Requirements for the wheel that meters balls in a table tennis launcher. Balls of 40 to 40.6 mm drop through a deck into a ring, and the wheel pushes them round to the exit. Datum: wheel axis, table at z = 0.

- Ring: floor z = 51, outer wall at radius 69, deck underside z = 93.
- A fixed guide crosses the ring, top z = 72.5, and turns each ball out along a tangent to the 47.5 radius. The wheel must pass over it.
- Waiting balls rest on the wheel between pockets.
- Shaft: 12 across with a flat 5 from the axis, from a shoulder at z = 80.5 up to z = 92.3.
- Speed 23 rpm, anticlockwise from above; at least 60 balls a minute.
- Jam torque: 0.8 N·m.
- 20,000 a year.

At 23 rpm, 60 balls a minute need 2.6 pockets, so there are three, which give 69.

The wheel lies between z = 73.5 and 92.3: 1 over the guide and 0.7 under the deck. Its radius of 67.5 leaves 1.5 to the ring's wall. Each pocket is a seat of radius 21.75 centred at radius 47, which takes the largest ball with 1.45 to spare. Behind the seat the flank sweeps back on a 15 radius, so near the exit it pushes the ball along the guide and does not pinch it. The tip ahead is short, with a radius of 8.

It is moulded in ABS as a cup, open below. The closed top carries the waiting balls, and its edges are rounded by 1.5. Walls of 2.5 keep the thickness even. Three webs tie the hub to the rim, midway between the pockets. A D-shaped hole takes the torque, and the hub's lower end sits on the shoulder.

CAD program (CadQuery, mm):

```python
"""Pocket wheel. The solid's z = 0 is its lower edge, which runs 73.5 above the table."""

from math import acos, atan2, cos, degrees, radians, sin, tan
import cadquery as cq

DRAFT = 1.0
RIB_DRAFT = 0.5
POCKETS, POCKET_WHEEL_R, POCKET_WHEEL_Z = 3, 67.5, (73.5, 92.3)
POCKET_AT, POCKET_R, POCKET_TIP_R, POCKET_FLANK_R = 47, 21.75, 8, 15  # the flank is swept back, so that it pushes the ball along the guide
HUB_STEPS = [(14, 10.5), (12, 22.3), (9.85, 37), (8, 49.7)]  # the shaft's steps, diameter and height above HUB_Z: collar, wheel seat, and two thinner ones above the wheel
HUB_Z = 70
HUB_FLATS = (5, 3)


def polar(r, angle, centre=(0, 0)):
    return centre[0] + r * cos(radians(angle)), centre[1] + r * sin(radians(angle))


def bearing(a, b):
    """The direction from a to b, in degrees."""
    return degrees(atan2(b[1] - a[1], b[0] - a[0]))


def spread(r1, r2, apart):
    """The angle between two points at those radii that lie so far apart."""
    return degrees(acos((r1**2 + r2**2 - apart**2) / (2 * r1 * r2)))


def pocket_wheel_body(inset):
    """Each pocket is a seat between two arcs that run out into the rim: the swept flank behind, a short tip ahead."""
    height, pitch = POCKET_WHEEL_Z[1] - POCKET_WHEEL_Z[0], 360 / POCKETS
    lag, lead = [spread(POCKET_AT, POCKET_WHEEL_R - r, POCKET_R + r) for r in (POCKET_FLANK_R, POCKET_TIP_R)]
    plan = cq.Workplane("XY").moveTo(*polar(POCKET_WHEEL_R - inset, -lag))
    for turn in (k * pitch for k in range(POCKETS)):
        seat, flank, tip = polar(POCKET_AT, turn), polar(POCKET_WHEEL_R - POCKET_FLANK_R, turn - lag), polar(POCKET_WHEEL_R - POCKET_TIP_R, turn + lead)
        for centre, r, start, sweep in (
            (flank, POCKET_FLANK_R - inset, turn - lag, (bearing(flank, seat) - turn + lag) % 360),
            (seat, POCKET_R + inset, bearing(seat, flank), -((bearing(seat, flank) - bearing(seat, tip)) % 360)),
            (tip, POCKET_TIP_R - inset, bearing(tip, seat), (turn + lead - bearing(tip, seat)) % 360),
            ((0, 0), POCKET_WHEEL_R - inset, turn + lead, pitch - lag - lead),
        ):
            plan = plan.threePointArc(polar(r, start + sweep / 2, centre), polar(r, start + sweep, centre))
    return plan.close().extrude(height - inset, taper=DRAFT)


height, seat, d = POCKET_WHEEL_Z[1] - POCKET_WHEEL_Z[0], HUB_Z + HUB_STEPS[0][1] - POCKET_WHEEL_Z[0], HUB_STEPS[1][0]
wheel = pocket_wheel_body(0).faces(">Z").edges().fillet(1.5)
wheel = wheel.cut(pocket_wheel_body(2.5))

# the hub and the webs hang from the top plate and have their nominal size at the free end
under = cq.Plane(origin=(0, 0, height - 1), xDir=(1, 0, 0), normal=(0, 0, -1))
depth = height - 1 - seat
wheel = wheel.union(cq.Workplane(under).circle((d + 5) / 2 + depth * tan(radians(RIB_DRAFT))).extrude(depth, taper=RIB_DRAFT))

depth = height - 1 - (seat + 3)
grow = 2 * depth * tan(radians(RIB_DRAFT))
u0, u1 = d / 2 + 1, POCKET_WHEEL_R - 1.5
web = cq.Workplane(under).center((u0 + u1) / 2, 0).rect(u1 - u0 + grow, 1.2 + grow).extrude(depth, taper=RIB_DRAFT)
for k in range(POCKETS):
    wheel = wheel.union(web.rotate((0, 0, 0), (0, 0, 1), (k + 0.5) * 360 / POCKETS))

# the D bore has its true size at the top
grow = (height - seat) * tan(radians(RIB_DRAFT))
flat = HUB_FLATS[0] + 0.1
bore = cq.Workplane("XY", origin=(0, 0, seat)).circle((d + 0.2) / 2 + grow).extrude(height - seat, taper=RIB_DRAFT)
bore = bore.intersect(
    cq.Workplane("XZ").polyline([(-d, seat), (flat + grow, seat), (flat, height), (-d, height)]).close().extrude(d, both=True)
)
wheel = wheel.cut(bore)

result = wheel
```
